- One of two equal jaws with which a robot lifts noodle baskets out of boiling water by their handles.
- Datum: the plane where the jaws meet, x = 0, and the hand's axis, y = 0; the jaws reach toward -y.
- Gripper finger: flat face at x = 46 when shut, 50 wide, from y = -32 to -70, with two M5 threads at y = -50, 28 apart. It opens by 20 mm.
- The gripper's body ends at y = -70. It hangs under the hand, whose flat underside is at y = -30; the jaws slide below that.
- Handle: round, 10 to 20 mm, running along y, gripped at y = -113.
- It bears on a silicone insert, 20.5 square and 15 deep, pressed into the jaw with its grooved face at x = 0. The jaw itself must not touch the handle.
- Closing force: 60 N at most. Basket: 2 kg, shaken.
- Steam, broth, detergent; food contact.
- 6000 a year.

The jaw has to pass beside the gripper's body and then reach in under it, so it is an L. A leg 20 thick runs down the finger's face, and a foot 26 high reaches in to x = 0. The foot's top at y = -100 leaves 30 mm below the gripper.

Acetal is light, takes up little water and comes in food grade. The loads suit it: 60 N × 63 mm bends the leg at the screws. Even with both counterbores taken off its 48 mm width, the stress is about 2 MPa.

A 20 mm square pocket, 15 deep, squeezes the insert by 0.25 mm on each side and holds it without glue. A groove 16 wide and 8 deep runs along the foot, above and below the pocket, so even a 20 mm handle touches silicone only.

Each jaw is milled from thick plate, with rounded outer corners that are easy to wash. The M5 heads are sunk 7 mm.

CAD program (OpenSCAD, mm):

```openscad
// Jaw. X runs out from the gripping face, where a pocket takes the insert and a groove clears a basket's handle.

$fn = 96;
eps = 0.1;

CLEAR = 5.5;       // M5
COUNTERBORE = 10;  // M5
HAND = 60;
GRIP_L = 72;
GRIP_H = 40;
FINGER_T = 9;
JAW_W = 48;
JAW_T = 20;
JAW_REACH = 126;
JAW_TIP = 26;
JAW_PAD = 20;
JAW_PAD_T = 15;
JAW_PAD_R = 3.5;
JAW_GROOVE = 8;  // half the width, and the depth, of the jaw's own groove, which stays clear of the handle

JAW_ROOT = GRIP_L / 2 + 1 + FINGER_T;
JAW_TOP = -HAND / 2 - 3;
// each corner is [x, y, radius], anticlockwise
JAW_SIDE = [
    [0, -JAW_REACH, 1],
    [JAW_ROOT, -JAW_REACH, 10],
    [JAW_ROOT + JAW_T, 16 - JAW_REACH, 10],
    [JAW_ROOT + JAW_T, JAW_TOP, 3],
    [JAW_ROOT, JAW_TOP, 1],
    [JAW_ROOT, JAW_TIP - JAW_REACH, 12],
    [0, JAW_TIP - JAW_REACH, 1]
];
GRIP_Z = -(HAND + GRIP_H) / 2;
JAW_PAD_Y = JAW_TIP / 2 - JAW_REACH;
JAW_SCREWS = [[GRIP_Z, 14], [GRIP_Z, -14]];
COUNTERBORE_DEPTH = 7;

function xy(p) = [p[0], p[1]];

// Points of straight lines and tangent arcs round the corners
function outline(corners) = [
    for (i = [0 : len(corners) - 1])
        let (
            n = len(corners),
            corner = xy(corners[i]),
            before = corner - xy(corners[(i + n - 1) % n]),
            after = xy(corners[(i + 1) % n]) - corner,
            start = atan2(before[1], before[0]) - 90,
            turn = atan2(cross(before, after), before * after),
            r = sign(turn) * corners[i][2],
            n0 = [cos(start), sin(start)],
            n1 = [cos(start + turn), sin(start + turn)],
            centre = corner - r * (n0 + n1) / (1 + n0 * n1),
            steps = ceil(abs(turn) * $fn / 360)
        )
        for (k = [0 : steps])
            let (a = start + turn * k / steps)
            centre + r * [cos(a), sin(a)]
];

// Stands a shape on the plane across X, with its x along Y and its y along Z
module across(x) {
    translate([x, 0, 0]) rotate([90, 0, 90]) children();
}

module screw_holes() {
    for (at = JAW_SCREWS) {
        across(JAW_ROOT - 0.5)
            translate(at) cylinder(d = CLEAR, h = JAW_T + 0.5 + eps);
        across(JAW_ROOT + JAW_T - COUNTERBORE_DEPTH)
            translate(at) cylinder(d = COUNTERBORE, h = COUNTERBORE_DEPTH + eps);
    }
}

module handle_groove() {
    translate([-1, -JAW_REACH - 8, -JAW_GROOVE])
        cube([JAW_GROOVE + 1, JAW_TIP + 16, 2 * JAW_GROOVE]);
}

module insert_pocket() {
    across(-1)
        linear_extrude(height = JAW_PAD_T + 1)
            translate([JAW_PAD_Y, 0])
                offset(r = JAW_PAD_R)
                    square(JAW_PAD - 2 * JAW_PAD_R, center = true);
}

difference() {
    linear_extrude(height = JAW_W, center = true)
        polygon(outline(JAW_SIDE));
    screw_holes();
    handle_groove();
    insert_pocket();
}
```
